Two of these grip a lapped alumina rod, 1.5 mm in diameter, and drive a small table by stick and slip. That makes 800 a year. Datum: the rod's axis. Each pad sits on a flat steel jaw 1.10 mm from the axis, 3.4 mm long and 1.2 mm high, centred on the axis height. A spring presses each with 18 N. The pair has to hold at least 4 N and then slip cleanly up to 3,000 times a second, without dust to speak of, since samples sit just above. The rod may lie a little high or low and must not be forced up or down. At assembly the rod is pushed in endways with the spring already fitted; the jaws then stand up to 0.09 mm closer to the axis on each side.

Millions of slips against alumina call for a face as hard as the rod, so the pad is alumina too. Holding 4 N with two pads at 18 N needs a friction coefficient of only 0.11, and I expect about 0.2.

The face is flat, not hollowed to the rod. A flat pad touches along a line and lets the rod sit high or low without pushing back.

The pad covers the jaw, 3.4 x 1.2 mm, and is 0.35 mm thick, which fills the space between jaw and rod. Each end has a bevel 0.3 mm long and 0.15 mm deep. That is more than the 0.09 mm by which the jaws close in, so the rod's end meets a slope and spreads them. It leaves 2.8 mm of flat to grip.

The blank is pressed with its bevels and fired. The back is then ground for bonding and the face lapped.

CAD program (CadQuery, mm):

```python
"""Friction pad. The rod runs along X on the top face, and a bevel at each end leads it in.

The origin is the middle of the back, which sits on the jaw; the rod's axis is at Z = 1.10.
"""

import cadquery as cq

CLAMP_L = 3.4
PAD_H, PAD_T, PAD_LEAD, PAD_LEAD_L = 1.2, 0.35, 0.15, 0.3

pad = (
    cq.Workplane("XZ")
    .polyline([
        (-CLAMP_L / 2, 0),
        (CLAMP_L / 2, 0),
        (CLAMP_L / 2, PAD_T - PAD_LEAD),
        (CLAMP_L / 2 - PAD_LEAD_L, PAD_T),
        (-CLAMP_L / 2 + PAD_LEAD_L, PAD_T),
        (-CLAMP_L / 2, PAD_T - PAD_LEAD),
    ])
    .close()
    .extrude(PAD_H / 2, both=True)
)

result = pad
```
